- A housing for the lift motor on the back of a moving vertical axis. Datum: the motor's axis, on the rear face of the axis housing; u up, v left, d back.
- The axis housing is 96 mm wide and ends at u 46.5. M4 screws come through it from the front at u -17.5 and 30.5, v ±37.
- The motor is 56.4 square and ends at d 40. Behind it a brake, 56 across, runs to d 69 and gets warm.
- Plugs stand above the motor, up to u 40.5. Leads arrive from behind at the top, between v 30 and 40.
- Cover plates close top and bottom with M3 screws at v ±44, d 4 and 50.
- A cable chain's shelf is screwed on behind: M4 at u 42, v 4 and 17; under 5 N.
- 500 a year.

The box needs threads on four sides, which thin sheet gives only with inserts. A 6063-T6 profile has the metal where the screws are. It is 96 wide, 54 deep and sawn 80 long.

The front is two flanges 7 thick, tapped M4 at v ±37, with 64 open between them for the 56.4 motor. Corner blocks at the back and the flanges in front take the M3 threads of the cover plates. The 4 mm back wall carries the shelf's two M4 threads.

Enclosing the brake would take a box more than 69 deep. I cut a 57.5 hole instead and let the brake stand 15 mm out, where it also cools. The gap round it is 0.75.

A notch in the top edge, 15 wide and 13 deep, takes the leads. They are laid in with their plugs on, and the top plate closes over them. Shallow flutes run down the sides.

The part in build123d (millimetres):

```python
"""Motor box. x runs up, y left and z forward; the motor's axis is at x 95.5, y 0, and the axis housing's rear face at z -20."""

from types import SimpleNamespace
from build123d import *

PITCH = {3: 0.5, 4: 0.7, 5: 0.8, 6: 1, 10: 1, 15: 1.5}  # M10 and M15 are fine threads
FOOT_H = 15
PROFILE_W, PROFILE_WALL, LIP_V, PORT_V = 96, 4, 41, 44  # shared with the axis housing
HIGH_SEAT = 12
OUTER_V = 37
BLOCK_H = 13
LONG_BLOCK = SimpleNamespace(length=45.4, steel=32.4, hole=10)
Z_Y, Z_MID, Z_ENDS, Z_BACK = 341, 447, (-136, 142), -20
MOTOR_BOX_L, MOTOR_BOX_BACK, MOTOR_BOX_PORTS, MOTOR_BOX_SCREWS = 80, -74, (-24, -70), (78, 126)
WINDOW_R = 5
LEAD_NOTCH = (13, 15)
LEAD_NOTCH_V = 33.5
BRAKE_HOLE = 57.5
BRACKET_SCREW_X = (-17, -4)
BRACKET_SCREW_Z = 584.5
UP = (0, 0, 1)
DOWN = (0, 0, -1)
RIGHT = (1, 0, 0)
FRONT = (0, -1, 0)
HANG = (Align.CENTER, Align.CENTER, Align.MAX)
SIDES = (-1, 1)
BASE = Pos(0, 0, FOOT_H)
Z = SimpleNamespace(name="Z", on="carriage", moves="head", floor=-4, seat=HIGH_SEAT, clamp=HIGH_SEAT + BLOCK_H, at=-11, speed=300,
                    rail=200, buffer=10, saddle=58, block=LONG_BLOCK, blocks=(0,), clamp_u=-12, switch=59.5, idler=-92, motor=95.5)
Z.frame = BASE * Plane((0, Z_Y, Z_MID), UP, FRONT).location


def facing(point, way=UP):
    """A place at the point, with its z axis along the way."""
    return Plane(origin=point, z_dir=way).location


def span(a0, a1, b0, b1, mode=Mode.ADD):
    """A rectangle between two pairs of edges, in the open sketch."""
    with Locations(((a0 + a1) / 2, (b0 + b1) / 2)):
        Rectangle(abs(a1 - a0), abs(b1 - b0), mode=mode)


def drawn(section, x0, x1):
    """A length of an extruded section, along x."""
    extrude(Plane.YZ.offset(x0) * section, amount=x1 - x0, dir=RIGHT)


def drilled(mouths, way, d, depth):
    """Holes that go in against the way."""
    with Locations(*[facing(p, way) for p in mouths]):
        Cylinder(d / 2, depth, align=HANG, mode=Mode.SUBTRACT)


def tapped(mouths, way, size, depth):
    """Blind threads, drilled three pitches deeper."""
    drilled(mouths, way, size - PITCH[size], depth + 3 * PITCH[size])
    drilled(mouths, way, size, depth)


def pair(u, v, w):
    return [(u, s * v, w) for s in SIDES]


def ports(u, heights):
    """The cover plates' M3 screws at one end of the box, in its flanges and corner blocks."""
    return [p for w in heights for p in pair(u, PORT_V, w)]


def box_mounts(w):
    return [p for u in MOTOR_BOX_SCREWS for p in pair(u, OUTER_V, w)]


def motor_box_section():
    half = PROFILE_W / 2
    with BuildSketch() as section:
        span(-half, half, MOTOR_BOX_BACK, Z_BACK)
        fillet(section.vertices(), 1)
        span(3.5 - half, half - 3.5, MOTOR_BOX_BACK + PROFILE_WALL, Z_BACK - 7, Mode.SUBTRACT)
        span(5 - OUTER_V, OUTER_V - 5, Z_BACK - 7, Z_BACK, Mode.SUBTRACT)
        for s in SIDES:
            span(s * LIP_V, s * (half - 1), MOTOR_BOX_BACK + 1, MOTOR_BOX_PORTS[1] + 3.5)
        with Locations((0, (MOTOR_BOX_BACK + Z_BACK) / 2)), GridLocations(PROFILE_W, 12, 2, 3):
            Rectangle(1.4, 5, mode=Mode.SUBTRACT)  # flutes
    return section.sketch


ends = (Z_ENDS[1] - MOTOR_BOX_L, Z_ENDS[1])
with BuildPart() as box:
    drawn(motor_box_section(), *ends)
    for u, s in zip(ends, SIDES):
        tapped(ports(u, MOTOR_BOX_PORTS), (s, 0, 0), 3, 7)
    drilled(box_mounts(Z_BACK), UP, 4, 7)
    drilled([(BRACKET_SCREW_Z - Z_MID, -x, MOTOR_BOX_BACK) for x in BRACKET_SCREW_X], DOWN, 4, PROFILE_WALL)
    with BuildSketch(Plane.XY.offset(MOTOR_BOX_BACK)):
        with Locations((ends[1], LEAD_NOTCH_V)):
            RectangleRounded(2 * LEAD_NOTCH[0], LEAD_NOTCH[1], WINDOW_R)  # for the leads
        with Locations((Z.motor, 0)):
            Circle(BRAKE_HOLE / 2)  # the brake stands out into the air
    extrude(amount=PROFILE_WALL, mode=Mode.SUBTRACT)

result = box.part
```
